The elbow of a welding robot holds two drives at right angles: one lifts the forearm, the other rolls it.

Datum: a point on the roll axis (y, rearward). The lift axis runs along x, 200 mm below.
- Lift reducer: 130 mm spigot, seat at x = −72, sixteen M6 on 146 mm. Its motor: face x = −28, pilot 95 mm, four M8 on 115 mm.
- Roll reducer, from the rear: 142 mm flange, seat y = −103, twelve M5 on 132 mm.
- Forearm bearing: 115 mm outside, 13 mm wide, front face y = −244.
- Roll motor: axis x = 111, z = −14, face y = −80, four M4 on 70 mm; it slides 0.75 mm each way for its belt.
- Between bearing and reducer, a cable coil winds round a spool with a 116 mm flange.
- Wire feeder bracket: face y = 88, four M6 at 50 × 26 mm round x = −20, z = −200.
- Cable hood: face x = −86, six M4. Under it the coil's tail comes out, and both motors' leads go on into the neck.
- Belt cover: face y = −70, four M4. Lift motor's guard: face x = 36, three M4 on 151 mm.
- End stop: a rubber buffer on the lower arm, 109 mm from the lift axis, x = −80 to −60, meets a lug on the housing at each end of the lift.
- Lift peak 855 N m. Each kilogram here costs the shoulder about 7 N m.
- IP56; 500 a year.

Mass counts at the end of the lower arm, so the housing is A356. It is sand cast round cores for the barrel and a slanting cable passage, then machined from four sides.

The roll axis sets the form: a barrel 154 mm across, with a 138 mm room for the cable coil and 8 mm of wall round it. The rear flange widens to one side to carry the roll motor beside the barrel. Below the barrel a neck leads to the lift hub.

Threads in aluminium need length, so the M6 and M5 reducer screws engage 12 mm. Sixteen M6 at 15 kN, with a friction of 0.15 and 73 mm radius, carry 2,600 N m against 855 N m.

The lift reducer's bore opens with a 30° cone, so its O-ring slides in unhurt.

CAD program (build123d, mm):

```python
"""Elbow housing. J3 is the lift axis, J4 the roll axis."""

import math
from collections import namedtuple
from functools import cache
from build123d import *

ELBOW_OFFSET = 200
CENTRE = (0, 0)
J3 = (0, -ELBOW_OFFSET)
STOCK, DRAFT, LEAD = 3, 1.5, 0.5  # machining stock, foundry draft, lead-in chamfer
RAMP, RAMP_ANGLE = 2.5, 30  # depth and slope of the cone that leads an O-ring into its bore; steeper than ISO 3601-2
BEARING_PRESS = 0.01  # k5 shafts and N6 bores, for the rings that nothing clamps
PITCH = {3: 0.5, 4: 0.7, 5: 0.8, 6: 1, 8: 1.25, 10: 1.5, 12: 1.75}
BARREL_R, BARREL_FRONT, BARREL_REAR = 77, -245, -70
ELBOW_HUB_R, ELBOW_FACE, NECK_SIDE, ELBOW_SIDE, J3_MOTOR_FACE = 85, -72, -42, 36, -28
ELBOW_NECK = [(*J3, ELBOW_HUB_R + 1), (-72, -103, -20), (-110, -40, 18), (-228, -40, 10), (-228, -64, 10), (-348, -372, -300)]
ELBOW_POCKET = [(*J3, 70.5), (-72, -103, -29), (-116, -93, 8), (-176, -93, 8), (-348, -372, -312)]
J4_MOTOR, J4_MOTOR_FACE = (111, -14), -80  # it shifts 0.75 each way on its screws, to tension the belt
BELT_CASE = [(0, 0, BARREL_R + 2), (-42, 70, 8), (0, 0, BARREL_R + 2), (-42, -70, 8), (0, 0, BARREL_R + 2), (146, -42, 8), (146, 14, 8)]
HOOD_FACE = -86
HOOD = [(-73, -104, 30), (-138, 28, 37), (-162, 2, 38), (-135, -40, 38), (-128, -103, -20)]
PASSAGE, PASSAGE_DIP, PASSAGE_LENGTH, PASSAGE_D = (HOOD_FACE, -142, -50), 46, 90, 26
ELBOW_LUGS, ELBOW_LUG_R, ELBOW_LUG_D = (77, 166.5), 100, 26  # degrees round J3; they meet the buffer on the lower arm
NECK_BOSS, HUB_BOSS = (NECK_SIDE - 4, (-96, -148)), (NECK_SIDE - 10, (-80, -238))  # face and spot; they take the user's fittings
ZERO_GAUGE = 6
J3_ZERO = 190
J4_ZERO = 270
Servo = namedtuple("Servo", "square pilot pilot_high circle hole flange stator brake encoder shaft shaft_long key")
SERVO_1800 = Servo(110, 95, 3, 130, 9, 12, 108, 34, 18, 19, 40, 6)  # a larger motor; only its pilot is used here, and J3's is the same
SERVO_1000 = Servo(100, 95, 3, 115, 9, 10, 106, 32, 18, 19, 40, 6)  # J3
SERVO_400 = Servo(60, 50, 3, 70, 5.5, 7, 68, 28, 18, 14, 30, 5)  # J4
Cycloidal = namedtuple("Cycloidal", "output_d case_d flange_d output front flange seat back ratio")
J3_UNIT = Cycloidal(110, 130, 159, -107, -102, -90, ELBOW_FACE, -44, 105)  # RV-42N size
INPUT_D = 32
INPUT_SEAL = (32, 47, 7)
J4_FLANGE_D = 142
J4_FLANGE = -80
J4_SEAT = -103
ROOT_BEARING = (90, 115, 13)
COIL_ROOM = (-224, -121)
COIL_ROOM_D = 138
WINDOW, WINDOW_D = (-152, 26), 36  # under the hood: the wrist loom's tail is drawn out of the coil room through it
FEEDER_PAD = ELBOW_HUB_R + 3
FEEDER_X = -20


def point(axis, level, spot=CENTRE):
    """The point at that level along the axis."""
    a, b = spot
    return Vector({"X": (level, a, b), "Y": (a, level, b), "Z": (a, b, level)}[axis[-1]])


def across(axis, level):
    """The sketch plane at that level, in which spots are given."""
    return {"X": Plane.YZ.offset(level), "Y": Plane.XZ.offset(-level), "Z": Plane.XY.offset(level)}[axis[-1]]


def wrap(circles, grow=0):
    """A closed outline of arcs and tangents that runs anticlockwise round circles (a, b, radius)."""
    circles = [(Vector(a, b), r + grow) for a, b, r in circles]
    normals = []
    for (p, r), (q, s) in zip(circles, circles[1:] + circles[:1]):
        normals.append(math.atan2((q - p).Y, (q - p).X) - math.acos((r - s) / (q - p).length))
    edges = []
    for k, (p, r) in enumerate(circles):
        start, end = normals[k - 1], normals[k]
        sweep = (end - start) % math.tau if r > 0 else -((start - end) % math.tau)
        first, middle, last = (Vector(math.cos(t), math.sin(t)) for t in (start, start + sweep / 2, end))
        q, s = circles[(k + 1) % len(circles)]
        edges += [Edge.make_three_point_arc(p + first * r, p + middle * r, p + last * r), Edge.make_line(p + last * r, q + last * s)]
    return Wire(edges)


def prism(circles, axis, start, end, draft=0, grow=0):
    """An outline extruded from start to end; with draft it narrows toward the end."""
    foot = across(axis, start) * wrap(circles, grow)
    if not draft:
        return Solid.extrude(Face(foot), point(axis, end - start))
    return Solid.make_loft([foot, across(axis, end) * wrap(circles, grow - abs(end - start) * math.tan(math.radians(draft)))], ruled=True)


def rod(axis, start, end, d, centre=CENTRE, draft=0):
    """A cylinder from start to end; with draft it narrows toward the end."""
    plane, length = Plane(point(axis, start, centre), z_dir=point(axis, end - start)), abs(end - start)
    if not draft:
        return Solid.make_cylinder(d / 2, length, plane)
    return Solid.make_cone(d / 2, d / 2 - length * math.tan(math.radians(draft)), length, plane)


def block(xs, ys, zs):
    """A box between two x, two y and two z."""
    return Solid.make_box(*(abs(b - a) for a, b in (xs, ys, zs)), Plane((min(xs), min(ys), min(zs))))


def wedge(axis, a0, a1, b0, b1):
    """A rectangle on the parting plane, drawn both ways with draft."""
    return Part() + [prism(oblong(a0, a1, b0, b1, 5), axis, 0, way * 170, 1.1) for way in (1, -1)]


def rim(shape, axis, level):
    """The edges that lie in one level."""
    k = "XYZ".index(axis[-1])
    return [e for e in shape.edges() if all(abs(tuple(e @ t)[k] - level) < 1e-3 for t in (0, 0.3, 0.6, 1))]


def crowned(solid, axis, level, radius):
    """The solid with its edges at that level rounded."""
    return solid.fillet(radius, rim(solid, axis, level))


Seat = namedtuple("Seat", "way top floor d centre fit ramp", defaults=(CENTRE, False, False))  # a round face or bore; fit: H7, with a lead-in; ramp: an O-ring enters it
Pocket = namedtuple("Pocket", "way top floor outline")  # a milled face or recess
Holes = namedtuple("Holes", "way top spots d depth kind", defaults=("drill",))  # kind: drill, tap, ream, or sink (flat-bottomed)
Slit = namedtuple("Slit", "way top floor d start end")  # a saw of diameter d runs in from one spot to the other


def ring(d, count, centre=CENTRE, start=0):
    """Spots evenly round a bolt circle."""
    turns = [math.radians(start + 360 * k / count) for k in range(count)]
    return [(centre[0] + d / 2 * math.cos(t), centre[1] + d / 2 * math.sin(t)) for t in turns]


def four(wide, high, centre=CENTRE):
    """The corners of a rectangle, anticlockwise."""
    return [(centre[0] + a * wide / 2, centre[1] + b * high / 2) for a, b in ((1, 1), (-1, 1), (-1, -1), (1, -1))]


def corners(polygon):
    """The circles that round an anticlockwise polygon of (a, b, radius)."""
    circles = []
    for before, (a, b, r), after in zip(polygon[-1:] + polygon[:-1], polygon, polygon[1:] + polygon[:1]):
        u, v = ((Vector(p[0], p[1]) - Vector(a, b)).normalized() for p in (before, after))
        centre = Vector(a, b) + (u + v) * (r / abs(u.cross(v).Z))
        circles.append((centre.X, centre.Y, r if u.cross(v).Z < 0 else -r))
    return circles


def oblong(a0, a1, b0, b1, r):
    """The circles of a rectangle with round corners."""
    return corners([(a0, b0, r), (a1, b0, r), (a1, b1, r), (a0, b1, r)])


def along(outline, inset, near):
    """The spots on an outline, drawn in by inset, that lie nearest to the given ones."""
    path = wrap(outline, -inset)
    return [tuple(path.closest_points(Vertex(a, b, 0))[0])[:2] for a, b in near]


def lead_in(seat):
    """A fitted bore's lead-in: its depth, its slope and the diameter of its mouth."""
    depth, angle = (RAMP, RAMP_ANGLE) if seat.ramp else (LEAD, 45)
    return depth, angle, seat.d + 2 * depth * math.tan(math.radians(angle))


def cutters(cut):
    """What one machined feature takes away."""
    down = -1 if cut.way[0] == "+" else 1
    if isinstance(cut, Pocket):
        return [prism(cut.outline, cut.way, cut.top, cut.floor)]
    if isinstance(cut, Slit):
        return [prism([(*spot, cut.d / 2) for spot in (cut.start, cut.end)], cut.way, cut.top, cut.floor)]
    if isinstance(cut, Seat):
        bore, (depth, angle, mouth) = rod(cut.way, cut.top, cut.floor, cut.d, cut.centre), lead_in(cut)
        return [bore + rod(cut.way, cut.top, cut.top + down * depth, mouth, cut.centre, angle) if cut.fit else bore]
    holes = [rod(cut.way, cut.top, cut.top + down * cut.depth, cut.d, spot) for spot in cut.spots]
    if cut.kind == "tap":
        floor = cut.top + down * (cut.depth + 2 * PITCH[cut.d])
        return [hole + rod(cut.way, cut.top, floor, cut.d - PITCH[cut.d], spot) for hole, spot in zip(holes, cut.spots)]
    return holes


def machine(cuts):
    """Cuts the features from the part that is being built."""
    for cut in cuts:
        add(cutters(cut), mode=Mode.SUBTRACT)


Screws = namedtuple("Screws", "m length way head face spots")


def tapped(screws, extra=2):
    return Holes(screws.way, screws.face, screws.spots, screws.m, screws.length - abs(screws.head - screws.face) + extra, "tap")


def about(screws, centre):
    """The same screws round another centre."""
    return screws._replace(spots=[(centre[0] + a, centre[1] + b) for a, b in screws.spots])


J3_CASE_SCREWS = Screws(6, 30, "-X", J3_UNIT.flange, J3_UNIT.seat, ring(146, 16))
J3_MOTOR_SCREWS = Screws(8, 20, "+X", J3_MOTOR_FACE + SERVO_1000.flange, J3_MOTOR_FACE, ring(SERVO_1000.circle, 4, J3, 45))
GUARD_SCREWS = Screws(4, 20, "+X", ELBOW_SIDE + 12, ELBOW_SIDE, ring(151, 3, start=95))
HUB_BOSS_SCREW = Screws(5, 10, "-X", HUB_BOSS[0], HUB_BOSS[0], [HUB_BOSS[1]])
J4_CASE_SCREWS = Screws(5, 35, "+Y", J4_FLANGE, J4_SEAT, ring(132, 12, start=15))
J4_MOTOR_SCREWS = Screws(4, 16, "-Y", J4_MOTOR_FACE - SERVO_400.flange, J4_MOTOR_FACE, ring(SERVO_400.circle, 4, J4_MOTOR, 45))
BELT_COVER_SCREWS = Screws(4, 35, "+Y", BARREL_REAR + 27, BARREL_REAR, [c[:2] for c in BELT_CASE if c[:2] != CENTRE])
HOOD_SCREWS = Screws(4, 16, "-X", HOOD_FACE - 7, HOOD_FACE, along(HOOD, 4.5, [(-108, 52), (-148, 64), (-196, 18), (-192, -20), (-166, -68), (-84, 0)]))
FEEDER_BRACKET_SCREWS = Screws(6, 16, "+Y", FEEDER_PAD + 5, FEEDER_PAD, four(50, 26, (FEEDER_X, -ELBOW_OFFSET)))
ELBOW_EARTHS = [Screws(6, 10, "-X", HOOD_FACE - 2, HOOD_FACE, [spot]) for spot in ((-107, 8), (-123, 35))]
J3_VENT = Holes("+X", J3_MOTOR_FACE, ring(114, 1, J3, 180), 8, 13, "tap")
Clip = namedtuple("Clip", "way level spot side d")
NECK_CLIP = Clip("+X", ELBOW_SIDE, (-104, -101), -90, 14)


def clip_screws(clip):
    return Screws(5, 10, clip.way, clip.level + (2 if clip.way[0] == "+" else -2), clip.level, [clip.spot])


def clip_seat(clip):
    """The spot face and thread for a P-clip."""
    return [Seat(clip.way, clip.level + (6 if clip.way[0] == "+" else -6), clip.level, 20, clip.spot), tapped(clip_screws(clip))]


def zero_slot(way, top, floor, r, angle, centre=CENTRE):
    """A slot for the gauge key, from the radius r out through a rim."""
    return Pocket(way, top, floor, [(*ring(2 * (r + out) + ZERO_GAUGE, 1, centre, angle)[0], ZERO_GAUGE / 2) for out in (0, 8)])


def motor_seat(face, centre, d):
    """The face, pilot and seal bore for a motor that drives a solid cycloidal reducer."""
    return [Seat("+X", face + 6, face, d, centre), Seat("+X", face, face - 4, SERVO_1800.pilot, centre, True),
            Seat("+X", face - 4, face - 15, INPUT_D + 8, centre), Seat("+X", face - 4, face - 4 - INPUT_SEAL[2], INPUT_SEAL[1], centre, True)]


ELBOW_CUTS = [
    Seat("-X", ELBOW_FACE - STOCK, ELBOW_FACE, 210, J3), Seat("-X", ELBOW_FACE, J3_MOTOR_FACE - 13, J3_UNIT.case_d, J3, True, ramp=True), tapped(about(J3_CASE_SCREWS, J3)),
    Pocket("-X", HOOD_FACE - STOCK, HOOD_FACE, oblong(-215, -52, -96, 88, 10)), tapped(HOOD_SCREWS), *(tapped(screw) for screw in ELBOW_EARTHS),
    Seat("-X", HOOD_FACE, HOOD_FACE + 44, WINDOW_D, WINDOW), zero_slot("-X", ELBOW_FACE, ELBOW_FACE + 8, ELBOW_HUB_R - 7, J3_ZERO, J3),
    *(Holes("-X", ELBOW_FACE, [spot], 11, face - ELBOW_FACE, "sink") for face, spot in (NECK_BOSS, HUB_BOSS)), Holes("-X", NECK_BOSS[0], [NECK_BOSS[1]], 6, 10, "tap"), tapped(HUB_BOSS_SCREW),
    Seat("+X", ELBOW_SIDE + STOCK, ELBOW_SIDE, 2 * ELBOW_HUB_R, J3), tapped(about(GUARD_SCREWS, J3)), *motor_seat(J3_MOTOR_FACE, J3, 137), tapped(J3_MOTOR_SCREWS, 3), J3_VENT, *clip_seat(NECK_CLIP),
    Pocket("+Y", BARREL_REAR + 7, BARREL_REAR, oblong(-104, 168, -85, 92, 11)), tapped(BELT_COVER_SCREWS),
    Seat("+Y", BARREL_REAR, J4_SEAT, J4_FLANGE_D, fit=True), Seat("+Y", J4_SEAT, COIL_ROOM[1] - 1, 118), tapped(J4_CASE_SCREWS),
    Seat("+Y", BARREL_REAR, J4_MOTOR_FACE - 7, SERVO_400.pilot + 2, J4_MOTOR), Holes("+Y", BARREL_REAR, J4_MOTOR_SCREWS.spots, 4, 17, "tap"),
    Pocket("+Y", FEEDER_PAD + 6, FEEDER_PAD, oblong(-70, 32, -236, -164, 10)), tapped(FEEDER_BRACKET_SCREWS),
    Seat("-Y", BARREL_FRONT - 6, BARREL_FRONT, 162), Seat("-Y", BARREL_FRONT, BARREL_FRONT + 14, ROOT_BEARING[1] - BEARING_PRESS, fit=True), Seat("-Y", BARREL_FRONT, COIL_ROOM[0] + 1, 107),
    zero_slot("-Y", BARREL_FRONT, BARREL_FRONT + 5, BARREL_R - 8, J4_ZERO),
    Pocket("+X", 160, J4_MOTOR[0] - 31, oblong(J4_MOTOR_FACE - 26, J4_MOTOR_FACE, -78, 68, 11))]


@cache
def elbow_skin():
    back = BARREL_REAR + 2 * STOCK
    with BuildPart() as skin:
        for d, front in ((2 * BARREL_R, BARREL_FRONT + 2), (2 * BARREL_R - 8, BARREL_FRONT - 5.5)):
            add(rod("Y", BARREL_FRONT - 10, back + 5, d) & wedge("X", front, back, -100, 100))
        add(prism(BELT_CASE, "Y", J4_MOTOR_FACE - 10, back + 5) & wedge("X", J4_MOTOR_FACE - 2 * STOCK, back, -100, 100))
        add(crowned(prism(ELBOW_NECK, "X", 0, NECK_SIDE, DRAFT), "X", NECK_SIDE, 8))
        add(crowned(prism(ELBOW_NECK, "X", 0, ELBOW_SIDE - 1, DRAFT), "X", ELBOW_SIDE - 1, 3))
        add(rod("X", 0, ELBOW_FACE - STOCK, 2 * ELBOW_HUB_R - 2, J3, DRAFT))
        add(prism(HOOD, "X", 0, HOOD_FACE - STOCK, 5, 9) & wedge("X", BARREL_FRONT, back, -84, 76))
    return skin.part


def boss(way, start, end, d, spot):
    """A cast boss that is d across at its top."""
    return rod(way, start, end, d + 2 * abs(end - start) * math.tan(math.radians(3)), spot, 3)


def passage(d, beyond=0):
    """The slanted way for the J3 and J4 leads, from under the hood into the elbow's neck."""
    way = Vector(math.cos(math.radians(PASSAGE_DIP)), 0, -math.sin(math.radians(PASSAGE_DIP)))
    return Solid.make_cylinder(d / 2, PASSAGE_LENGTH + 2 * beyond, Plane(Vector(PASSAGE) - way * beyond, z_dir=way))


@cache
def elbow_body():
    rib = [across("X", x) * wrap([(PASSAGE[1], z, r), (*PASSAGE[1:], r + 6)]) for x, z, r in ((HOOD_FACE + 2, -58, 19), (J3_MOTOR_FACE - 2, -113, 21))]  # round the passage
    with BuildPart() as body:
        add(elbow_skin())
        add(boss("X", 0, ELBOW_SIDE + 2, 2 * ELBOW_HUB_R - 7, J3))
        add(Solid.make_loft(rib, ruled=True))
        add([prism(oblong(70, FEEDER_PAD + 4, -ELBOW_OFFSET - 23, 23 - ELBOW_OFFSET, 5), "X", 0, x, DRAFT) for x in (FEEDER_X - 36, FEEDER_X + 36)])
        for angle in ELBOW_LUGS:
            lug = [(*ring(2 * r, 1, J3, angle)[0], ELBOW_LUG_D / 2 + flare) for r, flare in ((ELBOW_LUG_R, 2), (ELBOW_HUB_R - 20, 5))]
            add([prism(lug, "X", 0, end, DRAFT) for end in (ELBOW_FACE + 0.5, 4)])
        add([crowned(rod("X", 0, face - 2, 17, spot, 1.1), "X", face - 2, 2) for face, spot in (NECK_BOSS, HUB_BOSS)])
        add(crowned(prism(ELBOW_POCKET, "X", ELBOW_SIDE + 3, J3_MOTOR_FACE + 2, 1.1), "X", J3_MOTOR_FACE + 2, 0.6), mode=Mode.SUBTRACT)
        add(boss("X", J3_MOTOR_FACE, NECK_CLIP.level + 2, 18, NECK_CLIP.spot))
    return body.part


@cache
def elbow_room():
    with BuildPart() as room:
        add(rod("Y", *COIL_ROOM, COIL_ROOM_D))
        fillet(room.edges().filter_by(GeomType.CIRCLE), 3)
        add([rod("Y", COIL_ROOM[1], BARREL_REAR + 8, 112), rod("Y", COIL_ROOM[0], BARREL_FRONT - 6, 101)])
        add(passage(PASSAGE_D, 16) & block((HOOD_FACE - 5, -4), (-200, 0), (-200, 0)))
    return room.part


with BuildPart() as elbow:
    add(elbow_body())
    add(elbow_room(), mode=Mode.SUBTRACT)
    machine(ELBOW_CUTS)

result = elbow.part
```
